Each front arm of a quadcopter carries a motor 18.2 mm across on four M2 screws, on a 9 mm circle round a shaft end that needs a 4 mm clear hole. Between arm and motor, on the same four screws, lies a 1.5 mm brace to the rear arm; tape binds the motor's wires to the arm. Taking the motor axis as datum, the root is clamped between two body plates by M2 screws 57 mm inboard and 6.5 mm aft, and 67 mm inboard and 5 mm aft. A third screw, 67 mm inboard and 11 mm aft, holds the electronics and stays in place when the arm is drawn outward for repair. The plates will be spaced to suit the arm's thickness. The motor lifts with 4.7 N at worst, and the arm should then bend less than 0.5 mm. Landings strike its outer end first. The same part should serve left and right. The shop cannot cut carbon laminate; it needs 800 arms a year.

Stiffness picks the thickness. From the outer bolt to the motor is 57.4 mm. A 7 x 3 mm bar of aluminium gives 3 x 71,700 x 15.75 / 57.4³ = 17.9 N/mm and bends 0.26 mm under 4.7 N. In 2 mm sheet it would bend 0.9 mm, which is too much. The material is 7075-T6 for its high yield strength, routed to outline, and a flat part without a top or bottom can be turned over for the other side.

The root has two 2.2 mm holes and, for the screw that stays, a 3 mm slot open at the inner end. To free the arm, the tape is cut, the motor's four screws and the two clamping screws come out, and the third root screw is eased. The arm then slides off sideways from under the brace. About 5.4 mm of metal remains across the outer bolt hole.

At the motor the bar widens into a pad. Its tip reaches about 16 mm from the axis, some 7 mm past the motor's rim, so the arm meets the ground or a branch before the motor does.

The part in OpenSCAD (millimetres):

```openscad
// Front arm. Its root is forked round the stack screw, so that it slides out with the boards in place.
// Drawn as the left arm in the aircraft's coordinates: x to its left from the centreline, y aft, z up from the arm's underside.
// The motor axis is at x = 77, y = -55.

$fn = 96;

eps = 0.01;
M2_CLEAR = 2.2;
ARM_T = 3;
ARM_W = 7;
MOTOR_X = 77;
MOTOR_Y = 55;
MOTOR_CIRCLE = 9;
MOTOR_RELIEF = 4;
FRONT_SWEEP = -8.5;
FRONT_BOLT = [20, -48.5];
FRONT_POST = [10, -50];
ARM_SLOT = 3;
PAD = [[-12, -ARM_W / 2, 10], [-4.5, -6, 5], [7, -5.6, 9], [13.5, -2, 9], [16.4, 2.4, 1], [14.6, 3.8, 1],
       [8, 4, 8], [3.5, 6, 5], [-4.5, 6, 4], [-9.5, ARM_W / 2, 6]];  // motor pad and guard tip: along the arm, across it, radius
KNEE = -42;
STACK_Y = -34;
STACK_PITCH = 20;
ARC_STEP = 2;  // degrees per facet of a rounded corner

function unit(v) = v / norm(v);

// The points of an anticlockwise polygon whose corners [x, y, r] are rounded.
function rounded(corners) = [
    for (i = [0 : len(corners) - 1])
        let (
            n = len(corners),
            before = corners[(i + n - 1) % n],
            corner = corners[i],
            after = corners[(i + 1) % n],
            p = [corner[0], corner[1]],
            a = unit([before[0], before[1]] - p),
            b = unit([after[0], after[1]] - p),
            centre = p + (a + b) * corner[2] / abs(cross(a, b)),
            turn = atan2(cross(b, a), -(a * b)),
            r = turn > 0 ? corner[2] : -corner[2],
            start = atan2(-a[1], -a[0]) - 90,
            steps = ceil(abs(turn) / ARC_STEP)
        )
        for (k = [0 : steps])
            let (t = start + turn * k / steps)
            centre + r * [cos(t), sin(t)]
];

// A point of the left front arm, measured from its motor.
function on_arm(along, across = 0) = [
    MOTOR_X + along * cos(FRONT_SWEEP) + across * sin(FRONT_SWEEP),
    -MOTOR_Y + along * sin(FRONT_SWEEP) - across * cos(FRONT_SWEEP)
];

// Four M2 on the motor's 9 mm circle.
motor_holes = [for (a = [45 : 90 : 315]) on_arm(MOTOR_CIRCLE / 2 * cos(a), MOTOR_CIRCLE / 2 * sin(a))];

module hole(at, d) {
    translate([at[0], at[1], -eps])
        cylinder(d = d, h = ARM_T + 2 * eps);
}

// An arm as it lies on the left; turned over, it is the right one.
module arm(root, holes) {
    outline = concat([[KNEE, -ARM_W / 2, 60]], PAD, [[KNEE, ARM_W / 2, 60]]);
    limb = [
        for (i = [len(outline) - 1 : -1 : 0])
            let (c = outline[i], p = on_arm(c[0], c[1]))
            [p[0], p[1], c[2]]
    ];
    difference() {
        linear_extrude(height = ARM_T)
            polygon(rounded(concat(limb, root)));
        for (p = concat(holes, motor_holes))
            hole(p, M2_CLEAR);
        hole(on_arm(0), MOTOR_RELIEF);
    }
}

x = STACK_PITCH / 2;
y = STACK_Y - STACK_PITCH / 2;
fork = [[6.6, y + ARM_SLOT / 2, 0.8], [x + ARM_SLOT / 2, y + ARM_SLOT / 2, 1.45],
        [x + ARM_SLOT / 2, y - ARM_SLOT / 2, 1.45], [6.6, y - ARM_SLOT / 2, 0.8]];
root = concat([[17, -44.4, 8], [12.5, -40.7, 4], [6.6, -40.7, 0.8]], fork,
              [[6.6, -53.2, 3], [13, -53.2, 10], [22, -51.9, 20]]);

arm(root, [FRONT_BOLT, FRONT_POST]);
```
